- Emergency stop on the tail of a robotic mower: a hand or a foot must find it and press it anywhere along its length.
- Datum: axis of the guide bore, z 0 at its lower end; y rearward, mm.
- Guide: 9.9 bore, opening to 10.5 at z 26.5.
- Shell opening: a curved slot about (0, −98), radii 109.4 and 135.6, 87 long. The shell's surface lies near z 48; its collar stops the button upward at z 35.5.
- Two springs, 8 outside, stand on z 14.5 at (±24, 21.5), 27 long at rest; about 4 N together.
- Travel 5, ended by ribs at z 28.5, x ±35.
- A lever's nose, top at z −2 on the axis, needs 1.5 of play before it moves.
- Outdoors; 30,000 a year.

A press at one end must not jam the button. One long stem guides it: at 46 mm off the axis in a 26.5 mm guide, with a friction of 0.2, 2 × 0.2 × 46 / 26.5 = 0.7. Below 1, it slides.

It is one moulding in red ASA, which holds its colour outdoors. The visible bar is 25 mm wide and 86 mm long, with 0.6 mm to the opening all round. It stands about 12 mm above the shell at its middle, and its edges are rounded to 1.5 mm.

Walls are 2.5 mm, open below. A flange 2.5 mm wider than the bar catches under the shell's collar, and its lower face lands on the end ribs after 5 mm. An arm ties the stem to the bar, since the stem stands ahead of it.

The stem ends 1.5 mm above the lever's nose. It is cored, as are the two posts on which the springs press, to avoid sink marks. The posts' cores are 5.7 mm at the tip, which leaves walls of 1.5 mm where they meet the 2.5 mm top, or 60% of it; cores of 4.4 mm would leave 2.2 mm, which can leave faint marks on it. The posts' lower ends are rings from 6.0 to 8.4 mm, which carry the 8 mm springs.

The model, in FreeCAD:

```python
"""Stop button, drawn where it sits in the mower: the brief's datum lies at (0, 247, 152.5)."""

import math

import FreeCAD as App
import Part
from FreeCAD import Vector

THIN = 2.5
RIB = 2
FINE_DRAFT = 0.6
STOP_CENTRE_Y, STOP_FRONT_R, STOP_WIDTH, STOP_HALF, STOP_TOP_Z = 149, 110, 25, 43, 213
STOP_Y = STOP_CENTRE_Y + STOP_FRONT_R + STOP_WIDTH / 2
STOP_FLANGE_Z = 186
STOP_STEM_Y = 247
STOP_STEM_Z = 152
STOP_SPRINGS, STOP_SEAT_Z = [(24, STOP_Y - 3), (-24, STOP_Y - 3)], 194


def lean(height, angle=FINE_DRAFT):
    return abs(height) * math.tan(math.radians(angle))


def peg(places, d, tip, root):
    """Round bosses or holes along z: d across at the tip, growing toward the root."""
    wide, low = d / 2 + lean(root - tip), min(tip, root)
    r1, r2 = (wide, d / 2) if root < tip else (d / 2, wide)
    return [Part.makeCone(r1, r2, abs(tip - root), Vector(x, y, low)) for x, y in places]


def stop_outline(more, z):
    """The stop button in plan, grown by more."""
    rear_r, front_r, side = STOP_FRONT_R + STOP_WIDTH + more, STOP_FRONT_R - more, STOP_HALF + more

    def polar(x, y, r, angle):  # angle from +y toward +x
        return Vector(x + r * math.sin(angle), y + r * math.cos(angle), z)

    # centres of the corner rounds, 12 at the rear and 4 at the front
    rear_x, front_x = STOP_HALF - 12, STOP_HALF - 4
    rear_angle = math.asin(rear_x / (STOP_FRONT_R + STOP_WIDTH - 12))
    front_angle = math.asin(front_x / (STOP_FRONT_R + 4))
    rear_y = STOP_CENTRE_Y + rear_x / math.tan(rear_angle)
    front_y = STOP_CENTRE_Y + front_x / math.tan(front_angle)

    right = [
        polar(0, STOP_CENTRE_Y, front_r, front_angle),
        polar(front_x, front_y, 4 + more, (1.5 * math.pi + front_angle) / 2),
        Vector(side, front_y, z),
        Vector(side, rear_y, z),
        polar(rear_x, rear_y, 12 + more, (0.5 * math.pi + rear_angle) / 2),
        polar(0, STOP_CENTRE_Y, rear_r, rear_angle),
    ]
    left = [Vector(-p.x, p.y, p.z) for p in right]
    curves = [
        Part.Arc(left[0], Vector(0, STOP_CENTRE_Y + front_r, z), right[0]),
        Part.Arc(right[0], right[1], right[2]),
        Part.LineSegment(right[2], right[3]),
        Part.Arc(right[3], right[4], right[5]),
        Part.Arc(right[5], Vector(0, STOP_CENTRE_Y + rear_r, z), left[5]),
        Part.Arc(left[5], left[4], left[3]),
        Part.LineSegment(left[3], left[2]),
        Part.Arc(left[2], left[1], left[0]),
    ]
    return Part.Wire([c.toShape() for c in curves])


def tapered(more, tip, root):
    """The stop button's outline: true at the tip, growing toward the root."""
    return Part.makeLoft([stop_outline(more + lean(root - tip), root), stop_outline(more, tip)], True, True)


def stop_crown(down):
    """What lies under the button's top: level in the middle, falling toward the ends and the rear."""
    top = Part.Arc(Vector(-36, -2, -40), Vector(0, 0, -40), Vector(36, -2, -40)).toShape()
    rest = Part.makePolygon([Vector(x, y, -40) for x, y in
                             [(36, -2), (50, -11), (50, -60), (-50, -60), (-50, -11), (-36, -2)]])
    crown = Part.Face(Part.Wire([top] + rest.Edges)).extrude(Vector(0, 0, 80))
    crown = crown.makeFillet(10, [e for e in crown.Edges if abs(abs(e.CenterOfMass.x) - 36) < 0.01])
    tilt = App.Rotation(Vector(1, 0, 0), math.degrees(math.atan2(1, 0.08)))
    crown.Placement = App.Placement(Vector(0, STOP_Y, STOP_TOP_Z - down), tilt)
    return crown


def upright(face):
    u0, u1, v0, v1 = face.ParameterRange
    return abs(face.normalAt((u0 + u1) / 2, (v0 + v1) / 2).z) < 0.1


stem = [(0, STOP_STEM_Y)]
button = tapered(0, 220, STOP_FLANGE_Z).common(stop_crown(0))
button = button.makeFillet(1.5, [e for f in button.Faces if upright(f) for e in f.Edges if e.BoundBox.ZMin > STOP_SEAT_Z])
flange = Part.Face(stop_outline(THIN, STOP_FLANGE_Z)).extrude(Vector(0, 0, RIB))

# the stem's arm
arm_z = STOP_FLANGE_Z - 1.5
arm = Part.Face(Part.makePolygon([
    Vector(-5, STOP_STEM_Y - 6.5, arm_z),
    Vector(5, STOP_STEM_Y - 6.5, arm_z),
    Vector(12, STOP_STEM_Y + 13, arm_z),
    Vector(-12, STOP_STEM_Y + 13, arm_z),
    Vector(-5, STOP_STEM_Y - 6.5, arm_z),
])).extrude(Vector(0, 0, RIB + 1.5))
arm = arm.makeFillet(2, [e for e in arm.Edges if e.BoundBox.ZLength > 1])
button = button.fuse(flange).fuse(arm).removeSplitter()

hollow = tapered(-THIN, 220, STOP_FLANGE_Z).common(stop_crown(THIN))
for seat in peg(STOP_SPRINGS, 8.4, STOP_SEAT_Z, 220):  # seats of the springs
    hollow = hollow.cut(seat)
for core in peg(STOP_SPRINGS, 5.7, STOP_TOP_Z - 3.2, STOP_SEAT_Z):  # cores that leave 1.5 mm walls under the top, against sink marks
    hollow = hollow.fuse(core)
button = button.cut(hollow.removeSplitter())

# the stem that guides it and rocks the lever
post = peg(stem, 9.4, STOP_STEM_Z, STOP_FLANGE_Z)[0]
post = post.makeChamfer(1.5, [e for e in post.Edges if abs(e.CenterOfMass.z - STOP_STEM_Z) < 0.01])
button = button.fuse(post).removeSplitter()
button = button.cut(peg(stem, 5, STOP_STEM_Z + THIN, STOP_FLANGE_Z + RIB)[0])

result = button.removeSplitter()
Part.show(result)
```
